The rear edge of a truck's battery cover, 3.5 mm formed ABS, ends against a steel cross beam and has to be held down and kept central there. The beam's front face is 770 mm wide and 50 high. Take its lower edge and the truck's centreline as datum: M8 threads sit 25 mm up, 365 to each side. The cover's edge has level shoulders 4 mm up and a raised middle 16 mm up, 384 mm wide on top, with flanks sloping at 30°. Someone may pull up on the cover with 200 N. It comes off for every battery service, so two screws at most. 200 trucks a year.

The cover needs a strip that lies over its edge and follows the step in it. One flat plate on the beam's face does that: its lower edge copies the cover's outline, and the beam backs it. Laser cutting makes such an outline at no extra trouble, so there are no bends and no separate locating parts.

The profile stands 0.8 mm off the cover, measured square to each face, because a formed edge is never exact. The sloping flanks centre the cover sideways while the level parts keep it down.

The plate is 770 mm wide and reaches up to the beam's top edge. Over the raised middle 33 mm of height remain. With 5 mm thickness, 200 N in the middle of the 730 mm between the screws gives 40 MPa in mild steel. Two 9 mm holes take the M8 screws.

The model, in build123d:

```python
"""Cover clamp. Lies over the battery cover's shoulders and plateau, which it keeps down and centred.

x runs from the truck's centreline and y up from the floor: the beam's lower edge lies at y = 707. The plate's back, on the beam, is z = 0.
"""

import math
from build123d import *

CLEAR = {3: 3.4, 4: 4.5, 5: 5.5, 6: 6.6, 8: 9, 10: 11, 12: 13.5, 14: 15.5}  # ISO 273 clearance holes


def sin(a): return math.sin(math.radians(a))


def tan(a): return math.tan(math.radians(a))


def pair(x, *ys): return [(side * x, y) for y in ys for side in (-1, 1)]


def both(half): return [*half, *[(-x, y) for x, y in reversed(half)]]


BODY_HALF = 385
BEAM_TOP = 757
CLAMP_SCREWS = pair(365, 732)
COVER_SHOULDER = 711
PLATEAU_TOP = 723
PLATEAU_HALF = 192
PLATEAU_SLOPE = 30
CUT = Mode.SUBTRACT


def boss(d, z0, z1, points=((0, 0),), plane=Plane.XY, mode=Mode.ADD):
    with Locations(*[plane.location * Pos(x, y, (z0 + z1) / 2) for x, y in points]):
        Cylinder(d / 2, abs(z1 - z0), mode=mode)


def holes(d, z0, z1, points=((0, 0),), plane=Plane.XY):
    boss(d, z0, z1, points, plane, CUT)


def slab(outline, t, plane=Plane.XY, r=0, mode=Mode.ADD):
    """A polygon, its corners rounded, from the plane up by t."""
    with BuildSketch(plane) as sketch:
        Polygon(*outline, align=None)
        if r:
            fillet(sketch.vertices(), r)
    extrude(sketch.sketch, amount=t, dir=plane.z_dir, mode=mode)


def plateau_flank(z, wall=0):
    return PLATEAU_HALF + (PLATEAU_TOP - z) / tan(PLATEAU_SLOPE) - wall / sin(PLATEAU_SLOPE), z


gap = 0.8
with BuildPart() as clamp:
    slab(both([*[plateau_flank(z + gap, -gap) for z in (PLATEAU_TOP, COVER_SHOULDER)], (BODY_HALF, COVER_SHOULDER + gap), (BODY_HALF, BEAM_TOP)]), 5)
    holes(CLEAR[8], 0, 5, CLAMP_SCREWS)

result = clamp.part
```
